A carbon prosthetic foot is used without a shoe on an indoor treadmill. It needs a replaceable walking surface.

Lengths are from the ankle axis:

- The foot's underside is flat from 47 mm behind to 130 mm ahead. It then curves up through 9° at about 116 mm radius, and ends in a 26 mm straight toe.
- Width: 52 mm at the heel, 66 mm at the ball and toe, with corners rounded to 18 mm radius at the heel and 25 mm at the toe.
- Two countersunk bolts are reached from below, through 14 mm wells. These lean 9°, their lower ends toward the heel, and meet the foot's underside centred 3.4 and 32.7 mm behind the axis.
- Add no more than 5 mm of height.
- Grip the belt, soften heel strike and follow the toe as it bends. The forefoot load reaches 1350 N.

Ten a year, plus spares.

Grip and bending both suit natural rubber. Tread sheet already has the right surface, so the sole is simply cut flat and glued on; it follows the gentle toe curve without being moulded.

I choose 4 mm, inside the 5 mm allowance. The outline matches the foot, so no edge hangs over to catch and peel. It is about 222 mm long when flat: 177 mm to the ball, 19 mm round the curve and 26 mm of toe.

Two 15 mm holes, centred on the wells' lines halfway through the sole, leave 0.5 mm at each side of a bolt well. As the wells lean, only 0.1 mm is left ahead of each, and 0.7 mm behind. The foot can then be unbolted with the sole in place. Worn soles are peeled off and replaced; how long one lasts on the treadmill is to be tested.

The model, in CadQuery:

```python
"""Sole."""

import math
import cadquery as cq

BASE_SLOPE = 9  # degrees; the bolts' seats fall toward the toes, and the wells lean with them
BASE = -49
FOOT_BOLTS = [(-7, 0), (22, 0)]
SOLE_AT, SOLE_T, SOLE_ACCESS = -70, 4, 15
HEEL, BALL, ROCKER_R, ROCKER_ANGLE, TOE_L = 47, -130, 120, 9, 26
FOOT_W, HEEL_W, HEEL_R, TOE_R = 66, 52, 18, 25
KEEL_LEAF = 7


def heel_outline():
    corners = [(BALL, -FOOT_W / 2), (HEEL, -HEEL_W / 2), (HEEL, HEEL_W / 2), (BALL, FOOT_W / 2)]
    return cq.Sketch().polygon(corners + corners[:1]).vertices(">X").fillet(HEEL_R).reset()


def toe_outline():
    corners = [(BALL, -FOOT_W / 2), (BALL, FOOT_W / 2), (BALL - TOE_L, FOOT_W / 2), (BALL - TOE_L, -FOOT_W / 2)]
    return cq.Sketch().polygon(corners + corners[:1]).vertices("<X").fillet(TOE_R).reset()


def foot_layer(low, high):
    """The foot's outline between two heights above the ground side: flat heel, rocker and raised toe."""
    axis_z = SOLE_AT + ROCKER_R
    level = cq.Workplane("XY", origin=(0, 0, SOLE_AT + low))
    heel = level.placeSketch(heel_outline()).extrude(high - low)
    rocker = (
        cq.Workplane("YZ", origin=(BALL, 0, 0))
        .moveTo(0, SOLE_AT + (low + high) / 2)
        .rect(FOOT_W, high - low)
        .revolve(ROCKER_ANGLE, (0, axis_z, 0), (1, axis_z, 0))
    )
    toe = (
        cq.Workplane("XY", origin=(0, 0, SOLE_AT + low))
        .placeSketch(toe_outline())
        .extrude(high - low)
        .rotate((BALL, 0, axis_z), (BALL, 1, axis_z), ROCKER_ANGLE)
    )
    return heel.union(rocker).union(toe)


SLOPE = cq.Location((0, 0, 0), (0, 1, 0), -BASE_SLOPE)
BOLT_SEATS = [(SLOPE * cq.Location((x, y, BASE - KEEL_LEAF))).toTuple()[0] for x, y in FOOT_BOLTS]
BOLT_ACCESS = [(x + (z - SOLE_AT - SOLE_T / 2) * math.tan(math.radians(BASE_SLOPE)), y) for x, y, z in BOLT_SEATS]

access = (
    cq.Workplane("XY", origin=(0, 0, SOLE_AT))
    .pushPoints(BOLT_ACCESS)
    .circle(SOLE_ACCESS / 2)
    .extrude(SOLE_T)
)

result = foot_layer(0, SOLE_T).cut(access)
```
